To close the delta of a transformer's secondary, the finish of the third coil must be joined to the start of the first, across a row of bare leads up to 480 V apart. Along the row from the left end, the first coil's lead offers a level landing from 1.5 to 8.5 mm and the third coil's from 361 to 371 mm, both of aluminium and at one height; the leads to be crossed lie between 40 and 334 mm, none higher than the landings. An aluminium stay 16 mm wide, centred at 94 mm and 18 mm above the landings, is there to steady the conductor against the core's 120 Hz hum. It carries 41.7 A and is made 400 times a year.

This is a bridge: low at both ends, and high over everything between. I cut a strip 10 mm wide from 3 mm aluminium 1350 by laser and give it four bends. It welds to the leads and the stay without a joint between different metals, and carries 41.7 / 30 = 1.4 A/mm².

The strip is 371 mm long from end to end. Each foot measures 16 mm to its corner, and the bend leaves about 11.8 mm of it flat. That covers the wider landing of 10 mm.

Ramps at 75° lift the middle by 18 mm. They are complete about 25 mm from each end, before the first lead at 40 mm and after the last at 334 mm, so every crossed lead has the full 18 mm of air above it.

The raised part is straight and level, and rests on the stay without packing. Without that support, the long thin span could ring with the core.

The model, in build123d:

```python
"""Delta link. Bridges the other leads; the origin is the underside of its left end."""

from math import radians, tan
from build123d import *

LIMB_PITCH = 144
LEAD_W = 10
LEAD_T = 3
LEAD_X = 13
LEAD_BEND = 4
CLOSING_X = 60
LINK_RISE, LINK_ANGLE, LINK_FOOT = 18, 75, 16


def bent(plane, middle, t, r):
    """Section of a sheet, t thick, bent at inside radius r along the corners of its middle line."""
    points = [Vector(p) for p in middle]
    ways = [(b - a).normalized() for a, b in zip(points, points[1:])]
    left, right, radii = [], [], []
    for point, a, b in zip(points, ways[:1] + ways, ways + ways[-1:]):
        across = Vector(-(a + b).Y, (a + b).X) * (t / 2 / (1 + a.dot(b)))
        left.append(point + across)
        right.append(point - across)
        if abs(turn := a.cross(b).Z) > 1e-6:
            radii += [(left[-1], r + t * (turn < 0)), (right[-1], r + t * (turn > 0))]
    with BuildSketch(plane) as section:
        Polygon(*right, *left[::-1], align=None)
        for corner, radius in radii:
            fillet(section.vertices().sort_by_distance(corner)[0], radius)
    return section.sketch


m, length = LEAD_T / 2, 2 * LIMB_PITCH + CLOSING_X + LEAD_X + LEAD_W
ramp = LINK_FOOT + LINK_RISE / tan(radians(LINK_ANGLE))
middle = [(0, m), (LINK_FOOT, m), (ramp, LINK_RISE + m), (length - ramp, LINK_RISE + m), (length - LINK_FOOT, m), (length, m)]
with BuildPart() as link:
    extrude(bent(Plane.XZ, middle, LEAD_T, LEAD_BEND), LEAD_W / 2, both=True)

result = link.part
```
